Stiffener behind a thin rover wall, where a wheel drive is mounted. It sits on the left wall, seen facing the rover's centre joint. Datum: the wheel axis at the wall's inner face; u toward the joint, v up.

- Wall: 1.5 mm sheet, which may be drilled
- Drive: 55 spigot, six M4 on a 70 circle, four M5 on 86 (u) × 52 (v); the motor's 80 mm face bears on this part
- The floor's ear, 108 wide and 1.5 thick, lies against the wall up to v −20 and must be clamped
- Floor's upper face at v −40.5, with a 1.5 bend radius
- A shelf's end lip lies against this part from v 50 to 68, with two 4 mm rivets at u ±35, v 62
- Room: u −110 to 57, v up to 187
- Worst load: 219 N m from a blow under the wheel
- Four a year

A moment of 219 N m would buckle the bare wall, so the frame must carry it to floor and shelf. I cut it by laser from 4 mm 5052. The main plate is 110 mm wide and reaches from v −39, just above the floor's bend, to v 68, level with the top of the shelf's lip.

Along its foot a rebate 1.5 mm deep is milled to take the floor's ear, with 0.2 mm of play above it. The drive's lower screws then clamp wall, ear and frame flat on each other, with 2.5 mm of frame left there.

Toward the outer end an upright with short rungs climbs to v 178, and nine 3 mm rivets spread the load into the wall. The spaces between the rungs are open to save mass. I estimate 150 MPa at the worst load, against a yield of 193, which has to be tested.

The part in FreeCAD (millimetres):

```python
"""Opposite side frame."""

import math
import FreeCAD as App
import Part
from FreeCAD import Vector

WALL = 1.5
BEND_R = 1.5
AXLE_Z = 200
Z_FLOOR = 158
FLOOR_EAR = (108, 22)
FRAME_T, FRAME_HALF, FRAME_BAR, FRAME_FOOT = 4, 55, 12, Z_FLOOR + FLOOR_EAR[1] + 0.2  # side frames; below FRAME_FOOT a rebate takes the floor's ear
FRAME_ROWS, FRAME_PAIRS, FRAME_SINGLE = (-99, -82), (185, 232, 278, 372), 325
FRAME_RIVETS = [(y, z) for y in FRAME_ROWS for z in FRAME_PAIRS] + [(FRAME_ROWS[1], FRAME_SINGLE)]
TRAY_Z = 250
TRAY_LIP = 18
TRAY_RIVET_Y = 35
TRAY_RIVET_Z = 262
CASE_PCD = 70
BLOCK_HOLES = (86, 52)
SPIGOT_D = 55
CLEAR = {2.5: 2.9, 3: 3.4, 4: 4.5, 5: 5.5, 6: 6.6, 8: 9}


def polar(r, angle):
    return r * math.cos(math.radians(angle)), r * math.sin(math.radians(angle))


def ring(pcd, number, start=0):
    return [polar(pcd / 2, start + 360 * k / number) for k in range(number)]


def corners(size, centre=(0, 0)):
    return [(centre[0] + i * size[0] / 2, centre[1] + j * size[1] / 2) for i in (-1, 1) for j in (-1, 1)]


def holes(points, d):
    return [Part.makeCylinder(d / 2, FRAME_T + 2, Vector(x, y, -1)) for x, y in points]


def side_frame(side):
    """Its y is the height over the axle, and its z = FRAME_T lies on the wall. It is drawn with x toward the joint, as u; with side = -1, as here, it is mirrored, so that x = -u. It clamps the floor's ear to the wall, and hands a wheel's moment to floor and tray: 100 MPa at 146 N m."""
    (outer, post), half = FRAME_ROWS, FRAME_BAR / 2
    floor, foot, knee = (z - AXLE_Z for z in (Z_FLOOR + WALL + BEND_R, FRAME_FOOT, TRAY_Z + TRAY_LIP))
    first, *others = (z - AXLE_Z for z in FRAME_PAIRS)
    bars = [(-FRAME_HALF, FRAME_HALF, floor, knee), (post - half, post + half, foot, others[-1]), (outer - half, 0, foot, first + half), (post, 0, knee - FRAME_BAR, knee)]
    bars += [(outer - half, post + half, y - half, y + half) for y in others]
    plates = [Part.makeBox(x1 - x0, y1 - y0, FRAME_T, Vector(x0, y0, 0)) for x0, x1, y0, y1 in bars]
    p = plates[0].multiFuse(plates[1:]).removeSplitter()

    upright = [e for e in p.Edges if abs(e.CenterOfMass.z - FRAME_T / 2) < 1e-4 and e.CenterOfMass.y > foot + 1]
    p = p.makeFillet(3, upright)

    rebate = Part.makeBox(2 * FRAME_HALF, foot - floor, WALL, Vector(-FRAME_HALF, floor, FRAME_T - WALL))
    p = p.cut(rebate).removeSplitter()

    drills = holes([(0, 0)], SPIGOT_D + 0.3)
    drills += holes(ring(CASE_PCD, 6), CLEAR[4])
    drills += holes(corners(BLOCK_HOLES), CLEAR[5])
    drills += holes([(y, z - AXLE_Z) for y, z in FRAME_RIVETS], 3.3)
    drills += holes([(e * TRAY_RIVET_Y, TRAY_RIVET_Z - AXLE_Z) for e in (1, -1)], 4.3)
    p = p.cut(drills)

    if side < 0:
        p = p.mirror(Vector(0, 0, 0), Vector(1, 0, 0))
    return p


result = side_frame(-1)
Part.show(result)
```
